- Carries one motor of a quadcopter. Pupils crash, so a teacher must be able to draw it outward without lifting the boards above its root.
- Datum: centre of the aircraft, x outward along the part. Its three fellows lie at 90° steps, so the root stays within ±45°.
- Two plates with 17 mm wide lobes grip it out to x = 41. M3 screws pass at x = 10.6 and 32.5. The inner one can be loosened but not removed.
- Motor axis at x = 125: base 25.6 mm across, M3 threads in a cross of 16 and 19 mm, set at 45°. Keep 8 mm open under the shaft.
- A 1.5 mm guard sheet lies under the motor; rails join it to those of the other three. The stocked screws are 10 mm long with 0.5 mm washers, and may enter the base by 3 mm at most.
- Thrust 8 N upward. Three motor leads lie along the top, held by a cable tie round the part at x = 80.
- 2,000 a year; light, dry use, no carbon laminate.

Quick removal decides the root. An open slot 3.2 mm wide forks it round the inner screw. With that screw eased, the outer screw and the four motor screws out and the cable tie cut, the part slides away; the motor stays behind on the guard sheet. The root is cut to a 90° point, which leaves about 0.4 mm to each neighbour.

The motor screws settle the thickness: 10 mm less 0.5, 1.5 and 3 leaves 5 mm. The width is 17 mm, like the lobes that grip it. At the outer hole, 8 N x 92.5 mm / 57.5 mm³ gives 13 MPa. The motor end bends about 0.15 mm per newton.

Phenolic laminate is light and insulates the leads. A 3 mm aluminium arm would be stiffer, but about 4 g heavier and a conductor, and the stocked screws would go 5 mm into the motor. The shape is routed from sheet.

At the motor the arm widens to 28 mm, so the base is fully supported, and ends in a blunt point. Four short slots take both hole spacings of the cross in any quarter turn.

CAD program (CadQuery, mm):

```python
"""Arm."""

import math
import cadquery as cq

ARM_T = 5
M3_CLEAR = 3.2
CUTTER_R = 2  # rounds the two outside corners of the root
MOTOR_R = 125
ARM_W, ARM_ROOT, ARM_FLARE, ARM_TIP = 17, 0.3, 104, 146
PAD_W, PAD_FROM, PAD_TO, FORK_TIP_R = 28, 118, 131, 0.8
ARM_INNER = 15
ARM_OUTER = 46
SHAFT_HOLE = 8  # under the motor
MOTOR_HOLES = (16, 19)  # the standard cross of four M3
MOTOR_CLOCK = 45  # the cross is turned so that the leads leave along the arm


def corners(body, test):
    return body.edges("|Z").filter(lambda e: test(e.Center().x, e.Center().y))


def motor_mount():
    """A cutter for the shaft opening and four slots that take either spacing of the motor's cross."""
    return (
        cq.Workplane("XY", origin=(MOTOR_R, 0, 0))
        .circle(SHAFT_HOLE / 2)
        .polarArray(sum(MOTOR_HOLES) / 4, MOTOR_CLOCK, 360, 4)
        .slot2D((MOTOR_HOLES[1] - MOTOR_HOLES[0]) / 2 + M3_CLEAR, M3_CLEAR)
        .extrude(ARM_T)
    )


half = [(ARM_ROOT + ARM_W / 2, ARM_W / 2), (ARM_FLARE, ARM_W / 2), (PAD_FROM, PAD_W / 2), (PAD_TO, PAD_W / 2)]
arm = (
    cq.Workplane("XY")
    .polyline([(ARM_ROOT, 0), *[(x, -y) for x, y in half], (ARM_TIP, 0), *half[::-1]])
    .close()
    .extrude(ARM_T)
)
arm = corners(arm, lambda x, y: x > ARM_TIP - 1).fillet(7)
arm = corners(arm, lambda x, y: abs(y) > PAD_W / 2 - 0.1).fillet(14)
arm = corners(arm, lambda x, y: abs(x - ARM_FLARE) < 0.1).fillet(20)
arm = corners(arm, lambda x, y: ARM_ROOT + 1 < x < ARM_W).fillet(CUTTER_R)
# The root is forked: with its outer screw out and the inner one eased, an arm draws out from under the boards
arm = arm.cut(cq.Workplane("XY").slot2D(ARM_INNER * math.sqrt(2) + M3_CLEAR, M3_CLEAR).extrude(ARM_T))
arm = corners(arm, lambda x, y: x < M3_CLEAR).fillet(FORK_TIP_R)
arm = arm.cut(motor_mount())
arm = arm.cut(cq.Workplane("XY").center(ARM_OUTER / math.sqrt(2), 0).circle(M3_CLEAR / 2).extrude(ARM_T))

result = arm
```
